Please design the piece over the middle finger's knuckle in a powered rehabilitation glove. A bellows above it pushes with 10.8 N, and your piece must take that as tension without growing, so that the bellows arches and bends the knuckle by 65 degrees.

Datum: the near left corner; x to the right, y toward the fingertip, in mm.

- Near edge: joins the glove's back, 1.5 thick, from (0, 0) to (20, 0).
- Left neighbour: meets you along (0, 0), (3, 33), (3, 53). Right neighbour: along (20, 0), (23, 33), (28.5, 55). The webs of the wearer's fingers lie at the far ends.
- Finger sleeve: enters between (5.0, 42.1) and (21.6, 40.4), leaning 6 degrees to the right.
- Bellows holders: stand at (9.9, 8.9) and (11.7, 28.3).
- Knuckle: about y = 36.

It is worn on skin, indoors. We need 20,000 a year, and our machines sew only open cloth.

The cloth has to bend freely at the knuckle yet keep its length. I take neoprene faced with woven nylon and lay the warp along the finger. Over the 20 mm between the side seams, 10.8 N is only 0.54 N per mm of width.

It is 1.5 mm thick, like the back, so the seams can be flat-locked edge to edge with no ridge on the skin. The piece stays flat and is cut on a steel-rule die.

The far end is cut in one line, from (3.0, 42.3) to (24.8, 40.0), square to the finger with its lean of 6 degrees. The cloth ends over 10 mm short of the webs, and the sleeve's end seam alone carries 10.8 N over 16.7 mm, or 0.65 N per mm. Arms up to the webs would let the sleeve be sewn along its sides as well, but they can't be sewn: at their roots they would be 2.0 mm (left) and 3.2 mm (right) wide, and a flat-locked seam on both edges takes about 3 mm of cloth from each, 6 mm in all.

The neighbours have no more room beside their own sleeves, only 2.0 mm. I ask their designers to leave out the arms on our side too, and to end their cloth in line with their sleeves: the left one meets our edge up to (3.0, 35.1), the right one up to (23.0, 33.0). Beyond that, about 7 mm of each of our side edges stays free; neoprene with a bonded facing needs no hem.

The model, in CadQuery:

```python
"""Middle root. Drawn in the glove's coordinates: the brief's datum, the near left corner, is at (-20.5, 100), and the skin side at z = 0."""

import math
import cadquery as cq

PITCH = 19.5  # collar to collar
LEG = 10
CLOTH_T = 1.5
STALL_R = 10.5
STALL_DROP = LEG + STALL_R  # bellows axis to the middle of the finger
KNUCKLE_Y = 100
INLET, LEAN = (-12.5, 89.5), 5.5
TURN, STALL_LEAN = 3, 6  # how far the chain's end is rolled about it, and its lean
FIRST, LAST = 3, 7  # the first collar on the sleeve, and the tip cap
VALLEYS = [  # between two fingers, from the back to the web
    [(-20.5, KNUCKLE_Y), (-17.5, 133), (-17.5, 153)], [(-0.5, KNUCKLE_Y), (2.5, 133), (8, 155)],
]
SLEEVE_LAP = 6.5  # a sleeve begins so far before its first collar


def heading(at, lean):
    """A frame in the panel's plane whose y leans from the hand's y toward its x."""
    return cq.Location((*at, 0)) * cq.Location((0, 0, 0), (0, 0, 1), -lean)


def sleeve_place():
    """The near end of the sleeve, on the straight line of the wearer's finger."""
    under = heading(INLET, LEAN) * cq.Location((STALL_DROP * math.sin(math.radians(TURN)), LAST * PITCH, 0))
    x, y, _ = under.toTuple()[0]
    return heading((x, y), STALL_LEAN) * cq.Location((0, (FIRST - LAST) * PITCH - SLEEVE_LAP, 0))


left, right = VALLEYS

# at the sleeve's near end: an arm beside the sleeve has no room for two seams
beyond = cq.Workplane(cq.Plane(sleeve_place())).box(60, 30, 10, centered=(True, False, True))

result = cq.Workplane("XY").polyline([*left, *right[::-1]]).close().extrude(CLOTH_T).cut(beyond)
```
